A scrap drawer under a laser cutter needs protection where hot slag and the spent 1.5 kW beam strike its 1.52 mm steel floor. Measure from the floor's upper face, with x = 0 on the outlet's centre line and y = 0 at the outlet's front edge.

1. The hopper outlet above spans x = ±190 and y = 0 to 377, at a height of 88.6 mm.
2. The drawer's floor is flat from x = -212 to 497 and from y = -32 to 381. Beyond that its walls curve up.
3. The protection must lie flat and stay put when the drawer is tipped out.
4. One person lifts the drawer, so don't armour more floor than necessary.
5. Make 120 a year.

Only the area below the outlet needs armour. A plate 400 x 390 mm covers it, with 10 mm to spare at the front and on both sides. At the rear the margin is 3 mm, because the drawer's bend begins 1 mm further on and the plate would ride up on it.

S235 plate 3.04 mm thick gives twice the metal of a 1.52 mm drawer floor and weighs 0.40 x 0.39 x 0.00304 x 7,850 = 3.7 kg. Lining the whole floor would nearly double that.

It is a plain laser-cut blank with 5 mm corner radii. It is spot welded to the drawer's floor, which needs no holes in either, so tipping can't shift it. The surface is masked when the drawer is painted and then oiled, since the beam and slag would burn a coating. How long it lasts under the beam is still to be tested.

CAD program (CadQuery, mm):

```python
"""Drawer liner. The outlet's front edge lies at y = -330 here, not at 0 as in the brief; x and z are the same."""

import cadquery as cq

PLATE = 3.04
OUTLET_X = 190
OUTLET_Y = (-330, 47)

width = 2 * (OUTLET_X + 10)
front, back = OUTLET_Y[0] - 10, OUTLET_Y[1] + 3

result = (
    cq.Workplane("XY", origin=(0, (front + back) / 2, 0))
    .rect(width, back - front)
    .extrude(PLATE)
    .edges("|Z")
    .fillet(5)
)
```
